Design the housing that holds the fixed end of a robot's horizontal ball screw. Inside sits a sealed pair of angular-contact bearings, 30 × 62 × 32 mm, and the outer rings are clamped by a separate cap 10 mm thick. The housing bolts against a steel plate with an 80 mm locating bore, into which it may reach 8 mm; six M8 threads lie on a 96 mm circle, and the screws are 60 mm long with 12 mm in the plate. The inner side of the bearing pair is 6 mm from the plate's face. Thrust reaches 25 kN in either direction. Cardboard dust is about, and 60 a year are needed.

Seat, shoulder and pilot must share one axis, so the housing is turned from C45, with the pilot and bearing seat finished true to each other, and then blackened.

The flange is 112 mm across and 34 mm long. The bearings start 6 mm from the plate and are 32 mm wide, so they stand 4 mm out of the housing. The cap therefore always presses on the rings and never on the housing.

A shoulder of 54 mm bore stops the 62 mm rings. Their 1 mm corners leave 537 mm² of its face in contact, which takes 25 kN of thrust at 47 MPa. The screws' clamping force passes through the same face: with M8 screws of class 8.8 fully tightened, about 17 kN each, it is 6 × 17 + 25 = 127 kN or 236 MPa at most, under the 275 MPa at which normalised C45 of this size yields. The pilot, 79.96 mm across and 8 mm long, centres the housing in its 80 mm bore.

Six clearance holes of 9 mm carry the screws through cap and housing together. In the pulling direction each screw takes 25 / 6 = 4.2 kN. Between hole and bearing seat there remain 12.5 mm of wall.

The part in CadQuery (millimetres):

```python
"""Thrust housing."""

import cadquery as cq

THRUST_D = 112
THRUST_PILOT = 80
THRUST_PCD = 96
PAIR_D = 62
PAIR_W = 32
PAIR_Z = -38
CLEAR = {3: 3.4, 4: 4.5, 5: 5.5, 6: 6.6, 8: 9, 10: 11, 12: 13.5, 16: 17.5}
SLIP = 0.04


def housing_body(d, shoulder, z, width):
    """The seat of a screw's bearings, which stand 4 out of it."""
    low, top, pilot = z + 4, z + width, THRUST_PILOT - SLIP
    inner = cq.selectors.RadiusNthSelector(0)
    flange = cq.Workplane("XY").circle(THRUST_D / 2).extrude(low).edges("%CIRCLE").chamfer(0.5)
    spigot = cq.Workplane("XY").circle(pilot / 2).extrude(8).faces(">Z").edges().chamfer(1)
    return (
        flange.union(spigot)
        .faces(">Z").workplane(origin=(0, 0, 0)).hole(shoulder)
        .faces(">Z").edges(inner).chamfer(0.5)
        .faces("<Z").workplane(origin=(0, 0, 0)).hole(d, top - low)
        .faces("<Z").edges(inner).chamfer(1)
    )


screw_holes = (
    cq.Workplane("XY")
    .polarArray(THRUST_PCD / 2, 30, 360, 6)
    .circle(CLEAR[8] / 2)
    .extrude(PAIR_Z)
)

result = housing_body(PAIR_D, PAIR_D - 8, PAIR_Z, PAIR_W).cut(screw_holes)
```
